Vacuum hose of 9 to 10 mm bore is pushed onto this fitting, which connects it to the inlet of a small rotary vane pump. It screws into an M20 x 1 port, threaded 10.5 mm deep, whose flat seat is 27 mm across and lies up to 0.4 mm below the casting round it; a 20 x 1.5 mm O-ring lies at the mouth in a recess 24 mm wide and 1.15 mm deep, a loose strainer disc rests with its top 11.5 mm below the seat, and ducts of 7 and then 6 mm lead on. The inside is at vacuum and the outside at atmosphere, users unscrew it with a spanner to rinse the strainer, a handle leaves room for a radius of 17 mm round the axis and the pump's height allows 37.7 mm above the seat, and 4,000 are made a year.

Every surface here is round except the spanner flats, so it is turned from C360 brass, which cuts freely, and chrome-plated.

Three barbs of 12 mm stretch a 9 to 10 mm hose by at least 20%. Each has a sloping front and a square back, so the hose goes on more easily than it comes off. The first slope begins at 8.5 mm, 0.5 mm under the narrowest hose's bore, and leaves 1 mm of wall there. The other two begin at 10.5 mm; at the tip that would be 0.5 to 1.5 mm wider than the hose's bore, and the hose would have nothing to start on. The 6.5 mm bore is wider than the 6 mm duct behind it, and still leaves 1.5 mm of wall at the 9.5 mm shank.

A flat collar of 25.5 mm covers the O-ring's 24 mm recess and squeezes the cord from 1.5 to 1.15 mm. Atmosphere pushes that ring inward, toward the vacuum, so the first 1 mm below the collar is a plain 20 mm neck that backs it. A relief and 6 mm of thread follow. The end stops 9 mm down, which traps the strainer without crushing it.

The hexagon is 26 mm across flats. Its corners reach 30 mm, wider than the seat, so the collar lifts it 2.5 mm clear of the casting.

CAD program (build123d, mm):

```python
"""Inlet barb."""

from build123d import *

CUT = Mode.SUBTRACT
INLET_THREAD = 20
BARB_D, BARB_TIP, BARB_WAIST, BARB_SHANK, BARB_BORE = 12, 8.5, 10.5, 9.5, 6.5  # for vacuum hose of 9 to 10 bore, which the tip must enter
BARB_H, BARB_STEP, BARB_ROOT, BARB_SCREW = 35, 5, 1.3, 9
BARB_NECK, BARB_RELIEF = 1, (INLET_THREAD - 1.4, 2)  # the neck backs the O-ring against the atmosphere
HEX_AF, HEX_TOP, COLLAR_D, COLLAR_H = 26, 9.5, 25.5, 2.5


def turned(profile):
    """A solid of revolution about Z through (r, z) points."""
    with BuildPart() as body:
        with BuildSketch(Plane.XZ):
            Polygon(*profile, align=None)
        revolve(axis=Axis.Z)
    return body.part


def ring(outer, inner, height):
    return turned([(inner / 2, 0), (outer / 2, 0), (outer / 2, height), (inner / 2, height)])


BARB_CRESTS = [(BARB_H - k * BARB_STEP, root) for k, root in enumerate((BARB_WAIST, BARB_WAIST, BARB_SHANK), 1)]
BARB_UPPER = [(BARB_TIP / 2, BARB_H)] + [point for z, root in BARB_CRESTS for point in ((BARB_D / 2, z + 0.4), (BARB_D / 2, z), (root / 2, z), (root / 2, z - BARB_ROOT))]
BARB_UPPER += [(BARB_SHANK / 2, HEX_TOP), (HEX_AF / 2, HEX_TOP), (HEX_AF / 2 + 2.6, HEX_TOP - 1.5)]
BARB_LOWER = [(INLET_THREAD / 2 - 0.8, -BARB_SCREW), (INLET_THREAD / 2, 0.8 - BARB_SCREW), (INLET_THREAD / 2, 0), (COLLAR_D / 2, 0),
              (COLLAR_D / 2, COLLAR_H), (HEX_AF / 2 + 2.6, COLLAR_H + 1.6)]

with BuildPart() as barb:
    add(turned([(BARB_BORE / 2, BARB_H), *BARB_UPPER, *BARB_LOWER[::-1], (BARB_BORE / 2, -BARB_SCREW)]))
    with BuildSketch():
        RegularPolygon(HEX_AF / 2, 6, major_radius=False)
    extrude(amount=BARB_H, both=True, mode=Mode.INTERSECT)
    with Locations((0, 0, -BARB_NECK - BARB_RELIEF[1])):
        add(ring(INLET_THREAD, *BARB_RELIEF), mode=CUT)

result = barb.part
```
